A cable harness and an air hose leave a robot's turning turret here and hang free to its lower arm, so a plastic clamp, 62 by 28 mm at its foot, must be held out from the turret's side. The datum is the midpoint between two M6 threads, 50 mm apart on a horizontal line in that vertical side face: the clamp's seat lies 40 mm from it, its centre 80 mm out from the face, and the seat looks upward but leans back by 20° so that the loop rises toward the shoulder. The clamp's two M6 screws stand 46 mm apart in the outward direction; the lines tug with up to 100 N in a splashed packing hall, and the maker needs 400 a year. A steel block, 20 mm thick, stands on the same face; its near edge is upright and lies 47 mm behind the datum.

One bend gives both faces, so this is an angle from 6 mm S235 sheet, laser-cut, bent and powder-coated. It needs no weld and no tool of its own.

The 20° lean comes from the holes, not from a second bend. The two 6.6 mm foot holes lie on a line turned 20° against the bend, and the foot's edge is cut parallel to that line, 12 mm beyond it. Screwed to level threads, the whole angle leans back.

The leg that stands out from the turret is 66 mm wide and 116 mm long, which leaves 13 mm beyond the centre of the outer clamp hole. As the angle leans, its rear corner reaches 33 cos 20° + 40 sin 20° = 44.7 mm behind the datum, so it clears the steel block by 2.3 mm. Its M6 threads are tapped straight into the 6 mm sheet, so no nuts are needed behind it.

A tug of 100 N at 80 mm makes 8 N m at the bend. On 66 by 6 mm that is 8,000 / 396 = 20 MPa, and S235 yields only at 235 MPa, so the bracket holds. It is stiff too: at the clamp the leg bends by 100 × 80³ / (3 × 210,000 × 1,188) = 0.07 mm, and the foot adds about 0.1 mm. The inner bend radius equals the sheet's thickness.

CAD program (build123d, mm):

```python
"""Turret bracket. The origin is the datum on the turret's side face; z points out from that face, and y the way the clamp's seat looks, 20 degrees back from plumb."""

import math
from dataclasses import dataclass
from build123d import *

PITCH = {3: 0.5, 4: 0.7, 5: 0.8, 6: 1, 8: 1.25, 10: 1.5, 12: 1.75, 16: 2, 20: 2.5}
TAP_DRILL = {3: 2.5, 4: 3.3, 5: 4.2, 6: 5, 8: 6.8, 10: 8.5, 12: 10.2, 16: 14, 20: 17.5}
CLEAR = {3: 3.4, 4: 4.5, 5: 5.5, 6: 6.6, 8: 9, 10: 11, 12: 13.5, 16: 17.5, 20: 22}
ADD, CUT = Mode.ADD, Mode.SUBTRACT


def way(axis):
    return Vector(*[int(axis[0] + "1") * (axis[1] == k) for k in "XYZ"])


def point(axis, level, spot=(0, 0)):
    """The point at that level along the axis; a spot holds the two other coordinates, in the order x, y, z."""
    k = "XYZ".index(axis[-1])
    return Vector(*spot[:k], level, *spot[k:])


def on(axis, level, spot=(0, 0), turn=0):
    """A place whose z points along the axis."""
    return Plane(point(axis, level, spot), (0, 1, 0) if axis[1] == "X" else (1, 0, 0), way(axis)).location * Rot(0, 0, turn)


def polar(r, angle, centre=(0, 0)):
    return centre[0] + r * math.cos(math.radians(angle)), centre[1] + r * math.sin(math.radians(angle))


def ring(d, angles, centre=(0, 0), start=0):
    """Spots on a bolt circle: a count, evenly spaced, or a list of angles."""
    angles = [360 * k / angles for k in range(angles)] if isinstance(angles, int) else angles
    return tuple(polar(d / 2, start + a, centre) for a in angles)


def outline(corners):
    """A sketch through corners (u, v) or (u, v, radius)."""
    ends, edges = [], []
    for k, c in enumerate(corners):
        a, p, b = (Vector(*q[:2]) for q in (corners[k - 1], c, corners[(k + 1) % len(corners)]))
        if len(c) < 3 or not c[2]:
            ends.append((p, p))
            continue
        back, ahead = (a - p).normalized(), (b - p).normalized()
        half = math.acos(back.dot(ahead)) / 2
        ends.append((p + back * (c[2] / math.tan(half)), p + ahead * (c[2] / math.tan(half))))
        edges.append(Edge.make_three_point_arc(ends[-1][0], p + (back + ahead).normalized() * (c[2] / math.sin(half) - c[2]), ends[-1][1]))
    edges += [Edge.make_line(a[1], b[0]) for a, b in zip(ends, ends[1:] + ends[:1]) if (a[1] - b[0]).length > 1e-6]
    return Face(Wire.combine(edges, 1e-5)[0])


def laid_at(sketch, axis, level):
    """The sketch moved to that level; its u and v become a spot's two coordinates."""
    return {"X": Plane.YZ.offset(level), "Y": Plane.XZ.offset(-level), "Z": Plane.XY.offset(level)}[axis[-1]] * sketch


def pad(sketch, axis, start, end, taper=0, mode=ADD):
    """Extrudes a sketch from one level to another; with taper it narrows on the way."""
    face, along = laid_at(sketch, axis, start), point(axis, end - start)
    face = face if face.normal_at().dot(along) > 0 else -face
    return extrude(face, along.length, dir=along.normalized(), taper=taper, mode=mode)


def plug(profile, place):
    return Solid.revolve(Plane.XZ * outline(profile), 360, Axis.Z).moved(place)


@dataclass(frozen=True)
class Holes:
    """Drilled holes in the face that looks along axis. thread: tapped so deep; sink: a counterbore's diameter and depth; over: metal that stands above the face."""
    axis: str
    level: float
    spots: tuple
    d: float
    depth: float
    thread: float = 0
    through: bool = False
    sink: tuple = None
    ream: bool = False
    over: float = 0

    def solids(self):
        r = (TAP_DRILL[self.d] if self.thread else self.d) / 2
        steps = [(0, self.over), (self.sink[0] / 2, self.over), (self.sink[0] / 2, -self.sink[1]), (self.d / 2, -self.sink[1])] if self.sink else [(0, self.over), (self.d / 2, self.over)]
        if 0 < self.thread < self.depth:
            steps += [(self.d / 2, -self.thread), (r, -self.thread)]
        r = self.d / 2 if self.thread >= self.depth else r
        steps += [(r, -self.depth), (0, -self.depth - (0 if self.through else r * math.tan(math.radians(20))))]
        return [plug(steps, on(self.axis, self.level, s)) for s in self.spots]

    def threads(self, pitch=None):
        return [{"male": False, "d": self.d, "pitch": pitch or PITCH[self.d], "from": list(point(self.axis, self.level, s)), "to": list(point(self.axis, self.level, s) - way(self.axis) * self.thread)} for s in self.spots]


def tapped(axis, level, spots, size, thread, through=0, **more):
    return Holes(axis, level, tuple(spots), size, through or thread + 3 * PITCH[size], thread, bool(through), **more)


def clear(axis, level, spots, size, depth, **more):
    return Holes(axis, level, tuple(spots), CLEAR[size], depth, through=True, **more)


def machine(*features):
    for feature in features:
        add(feature.solids(), mode=CUT, clean=False)


TURRET_SIDE = 212
BRACKET_SPAN = 50
CLAMP_SPAN = 46
BRACKET_T = 6
ANGLE_TOE = 12
ANGLE_END = 36
HARNESS_Y = -292
TURRET_REACH = -HARNESS_Y - TURRET_SIDE
TURRET_ANGLE_W, TURRET_WEB, TURRET_TILT = 66, 34, 20


def angle_holes(reach, web):
    return tapped("+Y", web + BRACKET_T, [(0, reach + s * CLAMP_SPAN / 2) for s in (1, -1)], 6, BRACKET_T, through=BRACKET_T)


def foot_screws(tilt):
    return ring(BRACKET_SPAN, 2, start=-tilt)


reach = TURRET_REACH
width = TURRET_ANGLE_W
web = TURRET_WEB
tilt = TURRET_TILT

t, back = BRACKET_T, web + BRACKET_T
with BuildPart() as bracket:
    pad(outline([(-width, 0), (back, 0, 2 * t), (back, reach + ANGLE_END), (web, reach + ANGLE_END), (web, t, t), (-width, t)]), "X", -width / 2, width / 2)
    split(bisect_by=Plane((0, 0, 0), z_dir=(*polar(1, 90 - tilt), 0)).offset(-ANGLE_TOE))
    machine(clear("+Z", t, foot_screws(tilt), 6, t), angle_holes(reach, web))

result = bracket.part
```
